- Cantilever that carries the left side of a stencil frame in a printer.
- Datum: front end of a miniature rail, on its centre line, at the arm's inner face.
- Rail: 15 mm wide, 290 long, runs back from the datum; seven M3 screws, 40 apart, first at 25.
- Hanger: upright plate 459 behind the datum. Its two M8 holes lie 12.5 outward, 14 and 40 above the line. Its 5 mm dowels lie 5.5 and 19.5 outward, 27 above.
- Also carries, on top, a block for the adjusting screw (two M4, 20 outward, 95 and 119 back), a stop for the rail's slide (5 mm pin, 19 outward, 167.5 back), and a plate over the front end (two M5, 12.5 outward, 11 below and 7 above the line).
- About 45 N hangs 314 in front of the hanger; sag below 0.1 mm. Operators may lean on the front end with 200 N.
- Indoor, solder paste; 100 a year.

Sag decides the section, not strength. A 25 x 38 mm bar of 6061 has I = 114,000 mm⁴, so 45 N at 314 mm lowers it by about 0.06 mm. A 200 N lean gives roughly 10 MPa at the root.

The hanger's bolts sit higher than the rail, so the bar steps up towards the back and grows to 48 mm there, where bending is greatest. The step's inner corners are rounded by 20 mm. Everything lies in one profile, milled from plate and black anodised.

Two M8 threads in the rear end carry the load, and two dowel holes between them fix the angle, so a replaced arm returns to its place. The inner face is flat for the whole rail. A dowel hole in the top, 167.5 mm back, takes the pin that ends the slide's travel. The front end has two M5 threads for its plate.

With its three dowel holes alone the arm could hold nothing, so thirteen threads stand at the brief's places: seven M3, 7.5 mm deep, in the inner face; two M8, 20 deep, in the rear end; two M4, 13 deep, in the top; two M5, 13 deep, in the front end. Each tapping drill goes two pitches deeper than its thread.

The model, in CadQuery:

```python
"""Left arm."""

import cadquery as cq

BEAM_Y = 590
GUIDE_H = 30
CARRIAGE_Y = BEAM_Y - GUIDE_H
TRIM = 10
HANGER_T = 16
ARM_DOWEL_PITCH = 14
ARM_T = 25
ARM_Y = (85, CARRIAGE_Y - HANGER_T)
ARM_Z = (946, 984)
ARM_ROOT_Z = (970, 1018)
CHANNEL_Y = 230
CHANNEL_L = 270
MINI_Z = 967
TRIM_FOOT = 10
TRIM_EAR = (20, 16)
PRESS = 0.02


def row(pitch, count=2, middle=0):
    return [middle + pitch * (k - (count - 1) / 2) for k in range(count)]


def tapped(d, pitch, depth):
    """Sizes of a tapped hole with its deeper pilot, for cboreHole."""
    return round(d - pitch, 1), d, depth, depth + 2 * pitch


def dowel(lead_in=0.3):
    """Sizes of a dowel hole with its lead-in, for cskHole."""
    diameter = 5 - PRESS
    return diameter, diameter + 2 * lead_in, 90, 14


side = -1

length, crank = ARM_Y[1] - ARM_Y[0], CHANNEL_L + 50
middle = side * ARM_T / 2
top = ARM_Z[1] - MINI_Z
root_middle = sum(ARM_ROOT_Z) / 2 - MINI_Z

corners = [
    (0, ARM_Z[0]),
    (crank - 40, ARM_Z[0]),
    (crank, ARM_ROOT_Z[0]),
    (length, ARM_ROOT_Z[0]),
    (length, ARM_ROOT_Z[1]),
    (crank - 25, ARM_ROOT_Z[1] - 6),
    (crank - 110, ARM_Z[1]),
    (0, ARM_Z[1]),
]
arm = (
    cq.Workplane("YZ")
    .polyline([(y, z - MINI_Z) for y, z in corners])
    .close()
    .extrude(side * ARM_T)
    .edges("|X")
    .filter(lambda e: crank - 120 < e.Center().y < crank + 10 and e.Center().z > 0)
    .fillet(20)
)

rail_face = cq.Workplane("YZ")
root_face = cq.Workplane("ZX", origin=(0, length, 0))  # local x is z, local y is x
top_face = cq.Workplane("XY", origin=(0, 0, top))
front_face = cq.Workplane("XZ")

# the dowel that ends the slide's way back
arm = (
    arm.copyWorkplane(top_face)
    .pushPoints([(side * (ARM_T - TRIM_FOOT / 2 - 1), CHANNEL_Y - ARM_Y[0] + TRIM_EAR[0] / 2 + TRIM + 2.5)])
    .cskHole(*dowel())
)
# dowels between arm and hanger
arm = (
    arm.copyWorkplane(root_face)
    .pushPoints([(root_middle, x) for x in row(ARM_DOWEL_PITCH, 2, middle)])
    .cskHole(*dowel())
)
# rail
arm = (
    arm.copyWorkplane(rail_face)
    .pushPoints([(y, 0) for y in row(40, 7, CHANNEL_Y - ARM_Y[0])])
    .cboreHole(*tapped(3, 0.5, 7.5))
)
# hanger
arm = (
    arm.copyWorkplane(root_face)
    .pushPoints([(z, middle) for z in row(26, 2, root_middle)])
    .cboreHole(*tapped(8, 1.25, 20))
)
# adjusting screw's block
arm = (
    arm.copyWorkplane(top_face)
    .pushPoints([(side * (ARM_T - TRIM_FOOT / 2), y) for y in (95, 119)])
    .cboreHole(*tapped(4, 0.7, 13))
)
# front plate
arm = (
    arm.copyWorkplane(front_face)
    .pushPoints([(middle, z) for z in row(18, 2, sum(ARM_Z) / 2 - MINI_Z)])
    .cboreHole(*tapped(5, 0.8, 13))
)

result = arm
```
